- Job: hold the one-piece moulded deck and column cover of a hospital cart down on its foam gasket, at six places.
- Datum: the chassis's top face, on the part's axis.
- Above: the flat underside of the deck at 67 mm. At the two rear places its sweep up into the column starts 7 mm inboard of the axis, and is 0.2 mm higher at 13 mm. The deck is 4 mm polypropylene, and nothing may show on its top.
- Below: an M6 screw comes up through the chassis; its tip ends 15 mm above the datum.
- Four of the six places lie in a 44 × 32 mm window of a steel plate, between 61.5 and 66.5 mm. The part goes down through it with the cover.
- Load: about 200 N of pull when somebody shoves the column.
- Wet cleaning and spills.
- 600 a year.

Nothing may show on the deck, so the post has to join the underside. Polypropylene is hard to glue but welds to itself, so the post is PP too and round, ready to be spun against the deck.

The shank is 14 mm. It flares to a 26 mm head, 3.5 mm thick, which gives 531 mm² of weld instead of 154: 200 N is then 0.4 MPa. The flare is a cone, so the load spreads without a sharp corner, and the head passes the 32 mm window with 3 mm to spare each side.

A post of 67 mm, the bare gap from chassis to deck, would leave nothing for the weld to melt. Spinning takes about 0.5 mm, so the foot would end that much short, and the screw would pull the deck down onto the steel plate at 66.5 mm and overpress the gasket. So the post is 67.5 mm long, with the extra 0.5 mm in its head, and the welder is set to stop at 67 mm from deck to foot. The melt also fills the 0.2 mm under the sweep at the two rear places.

The foot is tapped M6, 18 mm deep, for the 15 mm that the screw enters. Taking half the thread's cylinder as plastic, π × 5 × 15 / 2 = 118 mm² carries the pull at 1.7 MPa. A 0.4 mm chamfer breaks the foot's edge. The whole post turns from bar, steadied by a centre in the foot where the tapped hole follows.

The part in build123d (millimetres):

```python
"""Deck post."""

from build123d import *

Z = Vector(0, 0, 1)
CUT = Mode.SUBTRACT
PITCH = {2: 0.4, 2.5: 0.45, 3: 0.5, 4: 0.7, 5: 0.8, 6: 1, 8: 1.25, 10: 1.5, 12: 1.75, 16: 2}
LEAD_IN = 0.4
DECK_FOOT = 232
CHASSIS_FOOT = 140
CHASSIS_THICK = 25
CHASSIS_TOP = CHASSIS_FOOT + CHASSIS_THICK
DECK_POST = 14
POST_HEAD = (26, 3)  # diameter, and thickness once welded
POST_MELT = 0.5  # extra length that the spin weld takes up


def half_section(points):
    """The half section of a round piece about Z, from (diameter, z) corners."""
    with BuildSketch(Plane.XZ, mode=Mode.PRIVATE) as section:
        with BuildLine():
            Polyline(*[(d / 2, z) for d, z in points], close=True)
        make_face()
    return section.sketch


def hole(at, along, d, depth, **more):
    """A drilled hole. tap: full thread depth, d being the thread; sink: countersink diameter; bore: (diameter, depth) of a counterbore; ream: a fit."""
    return dict(at=Vector(at), along=Vector(along), d=d, depth=depth, **more)


def tapped(at, along, size, thread, **more):
    """A blind tapped hole, drilled three pitches deeper than its thread."""
    return hole(at, along, size, thread + 3 * PITCH[size], tap=thread, **more)


def drilling(h):
    """What a hole takes away."""
    core = h["d"] - h.get("pitch", PITCH.get(h["d"], 0)) if "tap" in h else h["d"]
    steps = [(0, -0.5)]
    if "bore" in h:
        steps += [(h["bore"][0], -0.5), h["bore"], (h["d"], h["bore"][1])]
    elif "sink" in h:
        steps += [(h["sink"], -0.5), (h["sink"], 0), (h["d"], (h["sink"] - h["d"]) / 2)]
    else:
        steps += [(h["d"], -0.5)]
    if h.get("tap", h["depth"]) < h["depth"]:
        steps += [(h["d"], h["tap"]), (core, h["tap"])]
    steps += [(steps[-1][0], h["depth"]), (0, h["depth"] + (0 if h.get("flat") else 0.3 * core))]
    return Plane(h["at"], z_dir=h["along"]) * Solid.revolve(half_section(steps).face(), 360, Axis.Z)


def drill(holes):
    if holes:
        add([drilling(h) for h in holes], mode=CUT)


def deck_post_profile():
    """Spin-welded under the deck and screwed down from below the chassis."""
    top, (head, thick) = DECK_FOOT - CHASSIS_TOP, POST_HEAD
    return [(0, 0), (DECK_POST - 2 * LEAD_IN, 0), (DECK_POST, LEAD_IN), (DECK_POST, top - 2 * thick), (head, top - thick), (head, top + POST_MELT), (0, top + POST_MELT)]


def deck_post_holes():
    return [tapped((0, 0, 0), Z, 6, 18)]


profile = deck_post_profile()
holes = deck_post_holes()

with BuildPart() as piece:
    revolve(half_section(profile), Axis.Z)
    drill(holes)

result = piece.part
```
